Toothed bar under the sliding deck of a pipetting machine. A fixed pinion moves the deck by it, 222 mm each way from the middle.

Datum: pinion axis with the deck in the middle; z = 0 on the deck's underside, where the bar is fitted.
- Pinion: 18 teeth, module 0.8, 20°, pitch radius 7.2 mm, teeth from z = -9 to -1.
- Four 4 mm pins in the deck, at y = 20.4 and x = ±73.5 and ±220.5, reach down to z = -6.5. The bar's back is pushed against them.
- The deck's floor above is 6 mm thick and open from above for screws.
- A fixed inductive sensor looks up at x = -48, y = 12.4, with its face at z = -9 and a range of 2 mm. The bar's end must pass it within the travel, as the home signal.
- Room in length: x = ±296.
- Force along the bar: 139 N at most.
- Spilt liquid and 70% ethanol may reach it. Yearly need: 150.

The travel is 444 mm, and the teeth must still mesh at both ends. With 189 teeth the rack is 475 mm long, which leaves 15.5 mm beyond the pinion's axis at each end. Its left end passes the home sensor when the deck is 189.5 mm to the right, well before the end of travel.

It is sawn from stainless 303 bar, and a form cutter with the profile of the tooth space mills the teeth. This steel machines well and needs no coating. The section is 12 x 8 mm. At 8 mm thick it stays 1 mm above the sensor, inside its range. The back is straight and lies against the four pins, which puts the pitch line 7.2 mm from the pinion's axis.

Five M4 threads, 100 mm apart, take screws from above. They lie 1 mm behind the middle of the bar, which leaves 3.2 mm to the tooth roots and 3 mm to the back. The roots are 1 mm below the pitch line, so the pinion's tips have 0.2 mm of clearance.

CAD program (CadQuery, mm):

```python
"""Gear rack.

The origin is the middle of the bar's length and width, on its lower face: x = 0, y = 12.4, z = -8 from the brief's datum.
The axes point the same way, and the teeth face -y, toward the pinion.
"""

from math import pi, radians, tan
import cadquery as cq

MODULE, BACKLASH, RACK_TEETH, RACK_W, GEAR_FACE = 0.8, 0.03, 189, 12, 8
SCREW_D = 4
GEAR_RACK_SCREWS = [(x, 1) for x in (-200, -100, 0, 100, 200)]

FLANK = radians(20)
TOOTH = pi * MODULE / 2 - BACKLASH

pitch, tip, root = pi * MODULE, MODULE - RACK_W / 2, 1.25 * MODULE
thin, thick = TOOTH / 2 - MODULE * tan(FLANK), TOOTH / 2 + root * tan(FLANK)
half = RACK_TEETH * pitch / 2
teeth = [((k - RACK_TEETH // 2) * pitch + x, y) for k in range(RACK_TEETH)
         for x, y in ((-thick, tip + root), (-thin, tip - MODULE), (thin, tip - MODULE), (thick, tip + root))]

result = (
    cq.Workplane("XY")
    .polyline([(-half, tip + root), *teeth, (half, tip + root), (half, RACK_W / 2), (-half, RACK_W / 2)])
    .close()
    .extrude(GEAR_FACE)
    .faces(">Z")
    .workplane(origin=(0, 0, 0))
    .pushPoints(GEAR_RACK_SCREWS)
    .hole(SCREW_D)
)
```
